Background: cables rise through the middle of a robot's turning waist. Around them spins a greased gear, so something fixed has to part the two.

Heights are from the underside of the pedestal's floor, where the part is fitted from below.
- Bundle of cables, 38 mm across, twisting by 165° each way.
- Floor bore 53 mm, from 0 to 24 mm; four M5 threads round it on a 64 mm circle, at 45° to the centre lines.
- Below the floor, screw heads leave a circle of 102 mm free.
- From 24 to 132 mm it runs through a 54 mm bore, which spins at up to 800 rpm from 63 mm upward.
- A shaft seal for 50 mm runs on the part between 135 and 143 mm, at 25 rpm.
- The turntable's boss ends at 148 mm.
- No grease may pass the seal or the floor bore.

300 are needed a year.

The seal fixes the outside at 50 mm and the cables want more than 38 inside. A 44 mm bore leaves 3 mm of wall and 3 mm of room round the bundle. The spinning bore clears the tube by 2 mm a side.

At the foot the tube thickens to a spigot of 52.96 mm that centres it in the floor. An O-ring groove 12 mm up stops the grease there; it is 1.5 mm deep, so the wall under it is 3 mm again. A 76 mm flange, 6 mm thick, takes the four screws.

The tube ends at 149 mm, 1 mm above the boss. A long chamfer at the top lets it enter the seal from below without cutting the lip. A seal for 50 mm wants an end of about 46.5 mm; one of 48 mm would be 1.5 mm too wide, and its edge could catch the lip. So the chamfer goes down to 46.5 mm over a length of 5 mm, and begins at 144 mm, 1 mm above the seal. Both ends of the bore are chamfered for the cables, the top one by only 0.5 mm, which leaves 0.75 mm of end face between the two chamfers.

I turn it from C45, which can be hardened, and grind the 50 mm diameter for the seal.

The model, in FreeCAD:

```python
"""Waist tube."""

import math

import FreeCAD as App
import Part
from FreeCAD import Vector

PLAY = 0.04  # off the diameter of a made spigot
SEAT_LOW = 108
WAIST_SEAT = 182
TUBE_D, TUBE_BORE, TUBE_SPIGOT, TUBE_FLANGE_D, TUBE_FLANGE_T, TUBE_PCD, TUBE_TOP = 50, 44, 53, 76, 6, 64, 257
TUBE_TIP_D, TUBE_TIP_L = 46.5, 5  # the top's chamfer, which opens the seal's lip: its small end and its length
CYCLOID_OUT = 50  # from the flange's seat
CORD_GROOVE = 2.7
CORD_DEEP = 1.5
SCREW_CLEARANCE = 5.5  # M5

WAIST_FACE = WAIST_SEAT - CYCLOID_OUT
TUBE_RING = 12

top, spigot, groove = TUBE_TOP - SEAT_LOW, (TUBE_SPIGOT - PLAY) / 2, WAIST_FACE - SEAT_LOW
flange, r, hole = TUBE_FLANGE_D / 2, TUBE_D / 2, TUBE_BORE / 2
ring_r = TUBE_SPIGOT / 2 - CORD_DEEP

# the section's points are (r, z)
outside = [
    (TUBE_TIP_D / 2, top),
    (r, top - TUBE_TIP_L),
    (r, groove + 2),
    (spigot, groove - 2),
    # An O-ring's groove round the spigot
    (spigot, TUBE_RING + CORD_GROOVE / 2),
    (ring_r, TUBE_RING + CORD_GROOVE / 2),
    (ring_r, TUBE_RING - CORD_GROOVE / 2),
    (spigot, TUBE_RING - CORD_GROOVE / 2),
    (spigot, 0),
    (flange, 0),
    (flange, -TUBE_FLANGE_T),
]
inside = [(hole + 0.5, top), (hole, top - 0.5), (hole, 2 - TUBE_FLANGE_T), (hole + 2, -TUBE_FLANGE_T)]

points = [Vector(x, 0, z) for x, z in outside + inside[::-1]]
section = Part.Face(Part.makePolygon(points + points[:1]))
tube = section.revolve(Vector(0, 0, 0), Vector(0, 0, 1), 360)

# Through holes for the screws
holes = []
for k in range(4):
    angle = math.radians(45 + 90 * k)
    base = Vector(TUBE_PCD / 2 * math.cos(angle), TUBE_PCD / 2 * math.sin(angle), -TUBE_FLANGE_T - 1)
    holes.append(Part.makeCylinder(SCREW_CLEARANCE / 2, TUBE_FLANGE_T + 2, base))

result = tube.cut(holes)
Part.show(result)
```
